Between a zoom camera's lens and the front window of its housing there is a wide step in the bore. Please fill it with a ring, so that a smooth funnel surrounds the lens.

Zero is the step's floor, level with the front of the lens, whose nose is 20 mm across. The bore ahead of it is 28 mm and 5 mm deep; there the window lies across it and closes it. Nothing may press on the window. The picture must stay free along the line from the lens's rim to the front edge of a sunshade's round bore, 30 mm across and 11.5 mm ahead of zero.

The ring is dropped in before the window and carries no load. It stays in dry gas. 150 a year.

No load and a dry place leave only fit and sight to settle. The view widens from 20 mm at the lens to 24.3 mm at the ring's front. A cone from 20.4 to 26.4 mm stays outside it all the way, with most room at the front.

The outside is 27.92 mm, so the ring drops into its bore by hand. At 4.9 mm long it ends 0.1 mm short of the window, which then rests on its own seat and seal. The step and the window keep the ring in place, and it needs no screw or glue.

It is turned from 6061 bar and left bare. The front edge is thin, about 0.56 mm beside its chamfer. When the camera looks down, the ring slides 0.1 mm and this edge lies on the window, outside the picture. It bears only the ring's own weight, 2.4 g, which is far too little to harm the edge or move the window off its seat.

CAD program (CadQuery, mm):

```python
"""Lens cone. Z points ahead, to the window; the brief's zero, the step's floor, is at Z = 22."""

import cadquery as cq

FIT = 0.04
WINDOW_Z = 27

CONE_Z = 22
LENS_CONE = [(10.2, CONE_Z), (14 - FIT, CONE_Z), (14 - FIT, WINDOW_Z - 0.1), (13.2, WINDOW_Z - 0.1)]
edge = 0.2

piece = (
    cq.Workplane("XZ")
    .polyline(LENS_CONE)
    .close()
    .revolve(360, (0, 0, 0), (0, 1, 0))
    # a lead-in chamfer on each square outside corner
    .faces("%CYLINDER")
    .edges("%CIRCLE")
    .chamfer(edge)
)

result = piece
```
